When the bath is hot, a valve sprays liquid refrigerant into the compressor's return gas to cool it, and this line feeds that valve from a tee, at up to 32 bar. The tee's mouth faces the rear; from its centre, the valve's mouth lies 143 mm to the left, 50 mm back and 63 mm up, and faces right, and both are 6.45 mm sockets, 8 mm deep. The tee is fixed; the valve is still loose when the line is fitted. A cable up to 10 mm thick rises 37 mm to the left and 35 mm back, the cabinet's rear panel is 70 mm back, and the yearly need is 2,000.

Two sockets that face different ways, at different heights, have to be joined without a leak. Their axes do not meet, so one bend cannot do it; two right-angle bends can.

The line is one piece of 6.35 x 0.75 mm copper tube, bent and then brazed into the sockets. At 32 bar the hoop stress is 3.2 x 4.85/(2 x 0.75) = 10 MPa.

From the tee it runs back until it is level with the valve's axis, rises 63 mm, and goes straight across. On that last leg it passes about 7 mm behind the cable and stays 17 mm from the rear panel.

The bend radius is 12.7 mm, two diameters, which keeps the tube round. The end legs are straight for 45 and 138 mm, so the 8 mm in each socket is true. The sockets face at right angles, so the tube cannot be slid into both while they are fixed: it goes into the loose valve first, and the two are then pushed forward together until the tube sits in the tee. The developed length is about 260 mm.

The part in build123d (millimetres):

```python
"""Injection line, in the cabinet's coordinates: x to the right, y to the rear, z up; the tee's mouth is centred on (104, 379, 150)."""

from build123d import *

LINE = 6.35
TUBE_WALL = 0.75
LINE_R = 12.7
JOINT_Z = 220
FEED_X, FEED_Z, INJECTION_Y, VALVE_REACH, TEE_REACH = 104, 150, 429, 15, 7  # a reach goes from the middle to a socket's floor
TAIL_X = 62
TAIL_Y = 364
TEE_Z = JOINT_Z - TEE_REACH
CUT = Mode.SUBTRACT


def route(points, radius):
    with BuildLine() as path:
        FilletPolyline(*points, radius=radius)
    return path.wire()


def injection_path():
    return route([(FEED_X, TAIL_Y + TEE_REACH, FEED_Z), (FEED_X, INJECTION_Y, FEED_Z), (FEED_X, INJECTION_Y, TEE_Z), (VALVE_REACH - TAIL_X, INJECTION_Y, TEE_Z)], LINE_R)


path = injection_path()
d = LINE
wall = TUBE_WALL

with BuildPart() as bent:
    with BuildSketch(Plane(path @ 0, z_dir=path % 0)):
        Circle(d / 2)
        if wall:
            Circle(d / 2 - wall, mode=CUT)
    sweep(path=path)

result = bent.part
```
